We need the output shaft of a vane oil motor that turns a hanging bucket. Heights are from the chamber's floor; the roof is at 8 mm.

Two ball bearings, 8 mm bore and 5 mm wide, sit at -8 to -3 mm and at 11 to 16 mm. Their inner rings must be located against the shaft. Between bearings and chamber the shaft passes 10 mm bores, 2.7 mm long, each sealed by an 8 x 1 mm O-ring on the shaft. In the chamber a fixed block stands 6.1 mm from the axis; its rubber seal reaches in to 5.8 mm and must press on the turning shaft. The vane is 5 mm wide; its base lies 5.1 mm from the axis, with a round tang 4.03 x 6 mm. Rubber 1 mm thick is moulded over the vane and the chamber part's ends.

Below, a collar with an 8 mm bore grips from -26 to -14.5 mm, with an M3 cross screw at -22.25 mm, parallel to the vane's tang.

Torque is 1.36 N m, with jolts to 3.1 N m. 300 a year.

The shaft carries bearings, seals and vane on one axis, so I turn it from stainless 303 with grinding stock and grind seats, journals and hub in one holding. Stainless also suits the wet lower end.

The hub is 12 mm across, 0.1 mm clear of the fixed block, squeezes the block's seal by 0.2 mm, and runs from 1 to 7 mm, which leaves 1 mm for rubber at each end. The journals are 9.9 mm, so only their O-rings touch the 10 mm bores. Their ends are the shoulders for the inner rings, on 8 mm seats.

A flat keyway 5.05 mm wide, 5.1 mm from the axis, clocks the vane. Its tang is pressed into a 4 mm hole; a slightly smaller drilling goes on below.

The lower end is 7.96 mm and slides into the collar. Its 3.1 mm cross hole is the weak section in torsion: about 3100 N mm / 66 mm³ = 47 MPa in a jolt.

The model, in build123d:

```python
"""Rotator shaft. Its axis is z, upward; z = 0 lies 9.5 mm below the chamber's floor."""

from build123d import *

PLAY = 0.04  # off the shaft of a running fit
LEAD = 0.3  # lead-in chamfers
RING_GROOVE_W, RING_GROOVE_DEPTH = 1.3, 0.8  # for O-rings of 1 mm cord
CARRIER_TOP = 28
ROTATOR_Z = 45
COLLAR_H = 8.5
HUB_D = 12
CROSS_HOLE_D = 3.1
SPINDLE_D = 8
JOURNAL_D = 10
BEARING_W = 5
SHIM_T = 0.2
JOURNAL_PLAY, JOURNAL_GROOVE_D = 0.1, 8.35  # only the O-rings touch the bores
CHAMBER_Z = 9.5
CHAMBER_H = 8
VANE_ROOT = 5.1
KEYWAY_W = 5.05
TANG_D = 4
TANG_L = 6
SEAL_T = 1
FLOOR = 1.3
WEB = 3
BEARING_Z = FLOOR + SHIM_T
JOURNAL_Z = BEARING_Z + BEARING_W
ROOF = CHAMBER_Z + CHAMBER_H
HUB_Z, HUB_L = CHAMBER_Z + SEAL_T, CHAMBER_H - 2 * SEAL_T
TOP_BEARING_Z = ROOF + WEB
SPINDLE_LOW, SPINDLE_TOP = CARRIER_TOP - ROTATOR_Z + 0.5, TOP_BEARING_Z + BEARING_W - 0.2
CROSS_Z = CARRIER_TOP + COLLAR_H / 2 - ROTATOR_Z
SPINDLE_RINGS = (CHAMBER_Z - 1.35, ROOF + 1.35)
VANE_SEAT = Plane((0, VANE_ROOT, CHAMBER_Z + CHAMBER_H / 2), x_dir=(1, 0, 0), z_dir=(0, 1, 0))
ON_FLOOR = (Align.CENTER, Align.CENTER, Align.MIN)


def half_section(*points):
    """The sketch of a turned piece, from (diameter, z) corners."""
    with BuildSketch(Plane.XZ) as section:
        with BuildLine():
            Polyline(*[(d / 2, z) for d, z in points], close=True)
        make_face()
    return section.sketch


def groove(d, start, width=RING_GROOVE_W, depth=RING_GROOVE_DEPTH):
    """The corners of a groove in diameter d; a negative depth goes outward from a bore."""
    return [(d, start), (d - 2 * depth, start), (d - 2 * depth, start + width), (d, start + width)]


d, end, high = JOURNAL_D - JOURNAL_PLAY, SPINDLE_D - PLAY, HUB_Z + HUB_L
lower, upper = (groove(d, z - RING_GROOVE_W / 2, depth=(d - JOURNAL_GROOVE_D) / 2) for z in SPINDLE_RINGS)
with BuildPart() as shaft:
    revolve(half_section((0, SPINDLE_LOW), (end - 2 * LEAD, SPINDLE_LOW), (end, SPINDLE_LOW + LEAD), (end, BEARING_Z - 0.5), (SPINDLE_D, BEARING_Z),
                         (SPINDLE_D, JOURNAL_Z), (d, JOURNAL_Z), *lower, (d, HUB_Z), (HUB_D, HUB_Z), (HUB_D, high), (d, high), *upper,
                         (d, TOP_BEARING_Z), (SPINDLE_D, TOP_BEARING_Z), (SPINDLE_D, SPINDLE_TOP - LEAD), (SPINDLE_D - 2 * LEAD, SPINDLE_TOP), (0, SPINDLE_TOP)), Axis.Z)
    with Locations(VANE_SEAT):
        Box(KEYWAY_W, 2 * CHAMBER_H, HUB_D, align=ON_FLOOR, mode=Mode.SUBTRACT)
        Hole(TANG_D / 2, TANG_L + 0.5)
        Hole(TANG_D / 2 - 0.1, TANG_L + 1)
    with Locations(Plane((0, 0, CROSS_Z), z_dir=(0, 1, 0))):
        Hole(CROSS_HOLE_D / 2)

result = shaft.part
```
